Tray posts stand on a steel floor plate. Each is a tube with a threaded plug welded inside its foot, and the plug sits 5 mm up to leave room for the weld. This part fills that gap.

- Datum: the post's axis and the floor plate's top.
- The plug's underside is at 5 mm; the tube's bore is 94 mm. The weld runs round the corner between them and needs about 6 mm of radius.
- An M12 screw on the axis pulls the plug down.
- Two 8 mm pins, 30 mm either side of the axis, rise from the floor plate into the plug. They alone locate the post.
- The loaded tray tilts the post with about 135 N m.
- Dry, indoors. Needed: 600 a year.

Without solid metal under the plug, the screw would bend it and strain its weld. A disc of 5 mm S235 plate fills the gap, so stock thickness does the work and no face needs machining. But such plate can be about 0.3 mm thin: over a thin disc, a tube that reached the floor plate would stand first, and the screw would still strain the weld. So I ask the post's designer to end the tube 0.5 mm above the floor plate, with the plug left at 5 mm. Even over a thin disc the tube then hangs 0.2 mm clear, and the post rests on the disc alone.

The disc is 80 mm across. That leaves 7 mm all round for the weld, and keeps the support wide: 135 N m about its edge adds only 135/0.04 = 3.4 kN to the screw.

The screw passes a 13.5 mm hole. The pins pass 9 mm holes, 0.5 mm clear all round, so that the disc never competes with the plug for locating the post.

Laser cutting gives the outline and all three holes in one pass. The disc is deburred to lie flat, and blackened, which hardly changes its thickness.

The model, in CadQuery:

```python
"""Post spacer. Fills the room under the plug, inside its weld, so that the bolt clamps solid steel"""

import cadquery as cq

CLEAR = {2: 2.4, 2.5: 2.9, 3: 3.4, 4: 4.5, 5: 5.5, 6: 6.6, 8: 9, 10: 11, 12: 13.5, 16: 17.5}
PLUG_UP = 5
INDEX_R = 30
SPACER_D = 80
INDEX_PIN = 8

spacer = (
    cq.Workplane("XY")
    .circle(SPACER_D / 2)
    .circle(CLEAR[12] / 2)
    .pushPoints([(INDEX_R, 0), (-INDEX_R, 0)])
    .circle(CLEAR[INDEX_PIN] / 2)
    .extrude(PLUG_UP)
)

result = spacer
```
